Between the lid and the rim of a robot's valve box goes a seal against dust and splashes, to IP54. Lid and box measure 260 x 230 mm outside, and the rim's opening is 231 x 201 mm with 4 mm corners, all about one centre. Eight M4 screws pass through the joint, at the corners and the middles of the sides of a rectangle 244 x 214 mm. Their threads run through the rim into the box and are set with thread lock. Once they are set the lid stands 2 mm above the rim, with no solid stop between the two. The box is tipped every way as the arm moves, at up to 45 °C, and is opened for valve service. One goes into each of 150 robots a year.

Since the box spends part of its time upside down, the seal has to work all the way round, with no low-risk side. A single frame of closed-cell foam does this without a joint. It is laser-cut from 3 mm sheet, and the 2 mm gap squeezes it by a third, enough to level out a welded rim. Only the screws set that gap. Tightened as usual they would crush the foam, so each is turned just until the lid beside it stands 2 mm off the rim. The thread lock then holds the screw there and closes its thread, which would otherwise let water past the seal; it is renewed each time the lid has been off.

The frame fills the whole land, 14.5 mm wide. The screws run 8 mm in from the edge, so each 4.5 mm hole leaves 4.25 mm of foam between it and the opening. The inner edge matches the rim's opening and doesn't narrow the way to the valves. Foam that has long been squeezed in the warm recovers only in part when the lid comes off. The same seal can go back after service while it still springs back to 2.5 mm, which leaves a squeeze of a fifth; a thinner or torn one is replaced.

CAD program (FreeCAD, mm):

```python
"""Box gasket, about the box's centre in X and Y. The rim's top is at Z = 412; the foam is drawn unsqueezed, from 411 to 414."""

import FreeCAD as App
import Part
from FreeCAD import Vector

CLEAR = {3: 3.4, 4: 4.5, 5: 5.5, 6: 6.6, 8: 9, 10: 11, 16: 18}
FOAM, FOAM_GAP = 3, 2  # gaskets of the covers that come off for service
CRADLE_Z = 238
CRADLE_THICK = 4
BOX_X = 260
BOX_Y = 230
BOX_HIGH = 170
BOX_THICK = 1.5
BOX_RIM = (13, 3)
BOX_SCREWS_IN = 8


def centred(wide, high, r, low, thick):
    """A block about the Z axis, from Z = low, with its upright edges rounded."""
    block = Part.makeBox(wide, high, thick, Vector(-wide / 2, -high / 2, low))
    upright = [e for e in block.Edges if e.BoundBox.ZLength > thick / 2]
    return block.makeFillet(r, upright)


BOX_Z = (CRADLE_Z + CRADLE_THICK, CRADLE_Z + CRADLE_THICK + BOX_HIGH)
BOX_LID_SPOTS = [(i * (BOX_X / 2 - BOX_SCREWS_IN), j * (BOX_Y / 2 - BOX_SCREWS_IN)) for i in (-1, 0, 1) for j in (-1, 0, 1) if i or j]
BOX_INSIDE = [side - 2 * BOX_THICK for side in (BOX_X, BOX_Y)]
BOX_MOUTH = [side - 2 * BOX_RIM[0] for side in BOX_INSIDE]


def make_box_gasket():
    low = BOX_Z[1] + FOAM_GAP - FOAM
    plate = centred(BOX_X, BOX_Y, 2, low, FOAM)
    mouth = centred(*BOX_MOUTH, 4, low - 1, FOAM + 2)
    holes = [Part.makeCylinder(CLEAR[4] / 2, FOAM + 2, Vector(x, y, low - 1)) for x, y in BOX_LID_SPOTS]
    return plate.cut([mouth] + holes)  # as cut


result = make_box_gasket()
Part.show(result)
```
